Forty-two blades on a tiller's rotor cut the soil, and this is the one that reaches to the left of its flange; each machine has 21, so 8,400 are needed a year. It bolts to the left face of a 10 mm flange by two M12 bolts on an 82 mm radius from the rotor axis, 30° apart. Flanges stand 205 mm apart, and the blade must reach at least halfway to the next, 97.5 mm from the face. The deck is 242 mm from the axis, and stones need some room beneath it. The rotor turns at 211 rpm, cutting edge first. A stone can put 6.1 kN on any point along the blade, against the motion, and the soil is abrasive.

One 8 mm strip of 42CrMo4 makes both shank and blade. It is laser-cut, bent square while soft, then quenched and tempered to 46 HRC, and the edge is ground last. The bend has a 24 mm inside radius, three times the thickness, so it does not crack.

The blade reaches 100 mm from the flange. Its flat outer face lies 216 mm from the axis, and its edge stands 52 mm ahead of the radius. The edge therefore sweeps 222 mm, 20 mm short of the deck, while the back runs 6 mm further in and does not rub.

The hardest case is a stone at the blade's far end. It twists the shank with 6.1 kN × 96 mm = 585 N·m. Where the shank is narrowest, about 51 mm across, that is about 600 MPa of shear, which this hardness stands.

The leading edge is bevelled at 30° on the inside, down to a 1 mm land, so wear does not start from a feather edge.

CAD program (FreeCAD, mm):

```python
"""Left tine.

x runs from the blade's far end to the flange's face at x = 100, y the way that the blade moves,
z from the blade's outer face in to the rotor axis, which lies at y = 0, z = 216.
"""

import FreeCAD as App
import Part
from FreeCAD import Vector
from math import atan, atan2, cos, degrees, dist, radians, sin, tan


def polar(radius, angle, about=(0, 0)):
    return about[0] + radius * cos(radians(angle)), about[1] + radius * sin(radians(angle))


def heading(a, b):
    return degrees(atan2(b[1] - a[1], b[0] - a[0]))


CLEAR = {6: 6.6, 8: 9, 10: 11, 12: 13, 16: 17, 22: 22.5}
TINE_BOLTS = 164
TINE_T, TINE_BEND, TINE_REACH, BLADE_L = 8, 24, 216, 100  # as long as the deck allows: the tips sweep R222 and pass it by 20
BLADE_EDGES = (-4, 52)  # the cutting edge stands ahead of the radius, so that the blade's back runs inside the edge's path
TINE_HOLES = (15, 45)
TINE_HEEL = 18
EDGE_LAND, EDGE_ANGLE, BEVEL_L = 1, 30, BLADE_L - TINE_BEND - TINE_T

back, edge = BLADE_EDGES

# The blade, with its bevelled cutting edge
profile = Part.makePolygon([
    Vector(0, back, 0),
    Vector(0, edge, 0),
    Vector(0, edge, EDGE_LAND),
    Vector(0, edge - (TINE_T - EDGE_LAND) / tan(radians(EDGE_ANGLE)), TINE_T),
    Vector(0, back, TINE_T),
    Vector(0, back, 0),
])
blade = Part.Face(profile).extrude(Vector(BEVEL_L, 0, 0))

# The bend, from the blade up to the shank
shank = TINE_BEND + TINE_T
section = Part.makePolygon([
    Vector(BEVEL_L, back, 0),
    Vector(BEVEL_L, edge, 0),
    Vector(BEVEL_L, edge, TINE_T),
    Vector(BEVEL_L, back, TINE_T),
    Vector(BEVEL_L, back, 0),
])
bend = Part.Face(section).revolve(Vector(BEVEL_L, 0, shank), Vector(0, -1, 0), 90)


# The upright shank, drawn with x up and y across
def on_flange(point):
    return Vector(BLADE_L, point[1], point[0])


bolts = [polar(TINE_BOLTS / 2, 180 + angle, (TINE_REACH, 0)) for angle in TINE_HOLES]
heel_way = heading((shank, back), bolts[1]) - degrees(atan(TINE_HEEL / dist((shank, back), bolts[1])))
toe, start, end = (bolts[0][0] + 7, 0), polar(TINE_HEEL, heel_way - 90, bolts[1]), polar(TINE_HEEL, 30, bolts[1])
sides = Part.makePolygon([on_flange(p) for p in (end, toe, (shank, edge), (shank, back), start)])
heel = Part.Arc(on_flange(start), on_flange(polar(TINE_HEEL, -45, bolts[1])), on_flange(end)).toShape()
upright = Part.Face(Part.Wire(sides.Edges + [heel])).extrude(Vector(-TINE_T, 0, 0))
for bolt in bolts:
    upright = upright.cut(Part.makeCylinder(CLEAR[12] / 2, TINE_T, on_flange(bolt), Vector(-1, 0, 0)))

result = blade.multiFuse([bend, upright]).removeSplitter()
Part.show(result)
```
